A fitted kiosk of about 3.1 t is craned by four eyes, one near each roof corner, on slings at 60 degrees. The load is uneven. A front eye takes about 10.4 kN along its sling: 9.0 kN up, 4.1 along the kiosk and 3.2 across it, both inward.

The eye stands on the flat cornice, which is the datum for heights, 960 mm from the kiosk's middle. Its outer side lies against the inside of the 2 mm gable sheet, which rises about 68 mm there. The roof sheet passes at the same height and slopes at 16.5 degrees.

The eyes go in last, from above. Whatever sits below the roof must pass a slot that measures about 37 mm across the kiosk and 20.6 mm along it. The shackles need a 32 mm hole, clear of the roof. They stay outdoors. 480 a year.

The pull leans inward both ways, so bending at the foot decides this part, not tension. I cut it from 20 mm S355 plate by laser, with no bends. The neck is 36 mm wide and parallel, so it drops through the roof slot.

The hole's centre is 116 mm above the cornice. That leaves about 17 mm between the 56 mm head and the roof. The shackle bears at the top of the hole, 132 mm up. If the foot stood alone it would see:

- along the kiosk: 4.1 kN x 132 / 2400 mm³ = 226 MPa
- across it: 3.2 kN x 132 / 4320 mm³ = 98 MPa
- upward: 9.0 kN / 720 mm² = 13 MPa

Together that is about 337 MPa, only 2% under the 345 that S355 yields at when 20 mm thick, which leaves nothing for a jerk of the crane. The eye is therefore welded to the gable as well as the cornice. The gable is stiff in its own plane; if it takes only the bending across the kiosk, about 239 MPa remain. A proof lift must confirm this before use.

CAD program (build123d, mm):

```python
"""Lifting eye."""

from build123d import *

PLATE = 3
FLANGE_T = 8
BASE_H = 100
HEAD_H = 140
POST_H = 1700
FLOOR = FLANGE_T + BASE_H + PLATE
LINTEL = FLOOR + POST_H
CORNICE = LINTEL + HEAD_H + FLANGE_T
EYE_Z = 2075
EYE_D = 56
EYE_HOLE = 32
EYE_NECK = 36
EYE_T = 20
ABOVE = (Align.CENTER, Align.MIN)
outside = EYE_D
hole = EYE_HOLE
neck = EYE_NECK
height = EYE_Z - CORNICE
thick = EYE_T

with BuildPart() as part:
    with BuildSketch(Plane.XZ):
        Rectangle(neck, height, align=ABOVE)
        with Locations((0, height)):
            Circle(outside / 2)
            Circle(hole / 2, mode=Mode.SUBTRACT)
    extrude(amount=thick / 2, both=True)

result = part.part
```
